Two jobs behind the piston of an air cylinder: lock the piston on its rod, and close off the air over the last 25 mm or so of the return stroke. Measure rearward from the piston's back face.
- The rod's tail, 3/4-16 UNF, stands out 17 mm.
- With the piston home, a floating rubber seal with a 30.7 mm lip has that lip's near edge at 8.3. The wall behind it is bored 33 mm, and the chamber's floor is at 34.5.
- Entry into the seal is at up to 500 mm/s and must not damage it.
- It is tightened with a common hand tool while the piston is held. Its outside must stay unmarked.
- Trapped air, up to 17.2 bar, must not leak through it along the thread.
- Moist air; 300 needed yearly.

A nut with spanner flats would let air past the seal, so the outside stays round and the drive goes into the end: a broached socket for a 3/8 in hex key, 8 mm deep.

The socket must not meet the thread, or cushion air would escape along it. The thread's hole is 22 mm deep and the socket's drilling 9.5 mm. In a length of 34 mm that leaves 2.5 mm of solid steel between them. Both holes must be finished with flat bottoms: the points of common 140° drills, 3.2 and 1.8 mm long, would meet. The full 17 mm of the rod's tail fits in the thread.

At 34 mm the nose stops 0.5 mm from the chamber's floor, and the seal works for about 24.5 mm. The diameter is 31.7 mm, 0.65 mm clear of the wall on each side. A 15° taper, 3 mm long with a 1 mm radius, spreads the lip gently.

It is turned from 11SMnPb30, which threads cleanly. The outside, the face toward the piston and the thread are cut in one chucking, so the spear tightens square to the piston. It is then tumbled and nickel plated.

The model, in CadQuery:

```python
"""Cushion spear."""

from math import cos, radians, tan
import cadquery as cq

inch = 25.4
edge_break = 0.5
rod_thread = 3 / 4 * inch
rod_tap_drill = 11 / 16 * inch
cushion_d = 31.7
spear_length = 34
cushion_taper, cushion_angle, cushion_nose_r = 3, 15, 1
spear_thread_depth, spear_drill_depth = 19.5, 22
socket_af, socket_depth = 3 / 8 * inch + 0.05, 8  # for a 3/8 in hex key
socket_drill, socket_drill_depth, socket_mouth_d = 9.8, 9.5, 11.6


def revolved(*corners):
    """A round piece, from the (diameter, z) corners of its half section."""
    return (
        cq.Workplane("XZ")
        .polyline([(d / 2, z) for d, z in corners])
        .close()
        .revolve(360, (0, 0, 0), (0, 1, 0))
    )


def flare(length, angle):
    """What a cone of that half angle gains in diameter over its length."""
    return 2 * length * tan(radians(angle))


def tapped_hole(thread, depth, drill, drill_depth):
    """A countersunk, flat-bottomed blind tapped hole, up from z = 0."""
    return revolved(
        (0, 0), (thread + 2 * edge_break, 0), (thread, edge_break), (thread, depth),
        (drill, depth), (drill, drill_depth), (0, drill_depth),
    )


def cushion_body(length):
    """The spear's outside, from the piston's face to the nose, whose unbroken taper lifts the seal's lip."""
    nose_d = cushion_d - flare(cushion_taper, cushion_angle)
    return (
        revolved((0, 0), (cushion_d, 0), (cushion_d, length - cushion_taper), (nose_d, length), (0, length))
        .faces(">Z").edges().fillet(cushion_nose_r)
        .faces("<Z").edges().chamfer(edge_break)
    )


# It is also the piston's lock nut
spear = cushion_body(spear_length).cut(
    tapped_hole(rod_thread, spear_thread_depth, rod_tap_drill, spear_drill_depth)
)

# The hex socket is blind, so no cushion air passes along the thread
hex_socket = (
    cq.Workplane("XY", origin=(0, 0, spear_length))
    .polygon(6, socket_af / cos(radians(30)))
    .extrude(-socket_depth)
)
spear = (
    spear.faces(">Z").workplane(origin=(0, 0, spear_length))
    .cskHole(socket_drill, socket_mouth_d, 90, depth=socket_drill_depth)
    .cut(hex_socket)
)

result = spear
```
